- Turns the lead screw that raises and lowers a mower's cutting motor.
- It is driven by an acetal pinion: module 1, 18 teeth, 20° pressure angle, 6 mm wide, 28 mm from the screw's axis.
- The screw's upper end is a knurled seat of 7.06 mm diameter and 6 mm length, above a collar of 13 mm. The gear rests on that collar, level with the lower face of the pinion's teeth.
- The housing's roof is 9 mm above the collar.
- Pinion torque 0.1 N m rated, 0.15 N m peak, both ways, at 200 rpm, for some 20 seconds at a time.
- Dry, inside a sealed housing; grease only at assembly.
- Quantity: 50,000 a year.

Centre distance and module leave one tooth count: 2 × 28 − 18 = 38. That turns the screw at 200 × 18 / 38 = 95 rpm.

The peak tooth force is 0.15 / 0.009 = 17 N. Over 6 mm of face it bends the teeth with 17 / (6 × 0.38) = 7 MPa, so a moulded plastic gear is enough. I take PA6, because it runs better against the acetal pinion than acetal on acetal. The teeth are 0.15 mm thin at the pitch circle, which leaves room for moulding tolerance and swelling.

Between hub and rim the body is hollowed from above to a web of 2.8 mm. With about 2.7 mm of rim under the teeth, the walls are nearly even, and the gear shrinks round. The sprue sits on the web, away from the teeth.

The 6.85 mm bore is pressed over the knurl, full length, down to the collar. The knurl is 0.21 mm larger than the bore. Moulding can leave the bore 0.05 mm wide, and moisture from the air, which swells PA6 by some 0.6%, opens it by another 0.04 mm. That leaves at least 0.21 − 0.09 = 0.12 mm for the knurl to bite. A 7 mm bore would start with only 0.06 mm and could end 0.03 mm loose, so that the gear would slip under its peak torque of 0.15 × 38 / 18 = 0.32 N m.

The model, in FreeCAD:

```python
"""Height gear, on the lead screw's axis. z counts up from the lawn: the collar's top, on which the gear rests, is at 218."""

import math

import FreeCAD as App
import Part
from FreeCAD import Vector

MODULE = 1
GEAR_TEETH = 38
TEETH_Z = (218, 224)


def polar(r, angle, z=0.0):
    return Vector(r * math.cos(math.radians(angle)), r * math.sin(math.radians(angle)), z)


def line(a, b):
    return Part.LineSegment(a, b).toShape()


def spline(points):
    curve = Part.BSplineCurve()
    curve.interpolate(points)
    return curve.toShape()


def toothed(teeth, z0, z1, backlash=0.3):
    """A spur gear's body, 20 degree involute, with a tooth on +x."""
    pitch = MODULE * teeth / 2
    base, tip, root = pitch * math.cos(math.radians(20)), pitch + MODULE, pitch - 1.25 * MODULE
    radii = [root + (tip - root) * k / 4 for k in range(5)]

    def roll(r):
        return math.degrees(math.sqrt(max(r * r / base / base - 1, 0)) - math.acos(min(base / r, 1)))

    def half(r):
        return 90 / teeth - math.degrees(backlash / 4 / pitch) + roll(pitch) - roll(r)

    def flank(way, k):
        return [polar(r, 360 * k / teeth + way * half(r), z0) for r in radii]

    edges = []
    for k in range(teeth):
        rising, falling = flank(-1, k), flank(1, k)[::-1]
        edges += [spline(rising), line(rising[-1], falling[0]), spline(falling),
                  line(falling[-1], flank(-1, k + 1)[0])]
    return Part.Face(Part.Wire(edges)).extrude(Vector(0, 0, z1 - z0))


low, high = TEETH_Z
gear = toothed(GEAR_TEETH, low, high)

floor = Vector(0, 0, low + 2.8)
depth = high + 1 - floor.z
recess = Part.makeCone(15, 15.2, depth, floor).cut(Part.makeCone(6.6, 6.4, depth, floor))
gear = gear.cut(recess)

bore = Part.makeCylinder(6.85 / 2, high - low + 2, Vector(0, 0, low - 1))  # 0.21 under the knurl, of which moulding and moisture can take 0.09
gear = gear.cut(bore)

result = gear
Part.show(result)
```
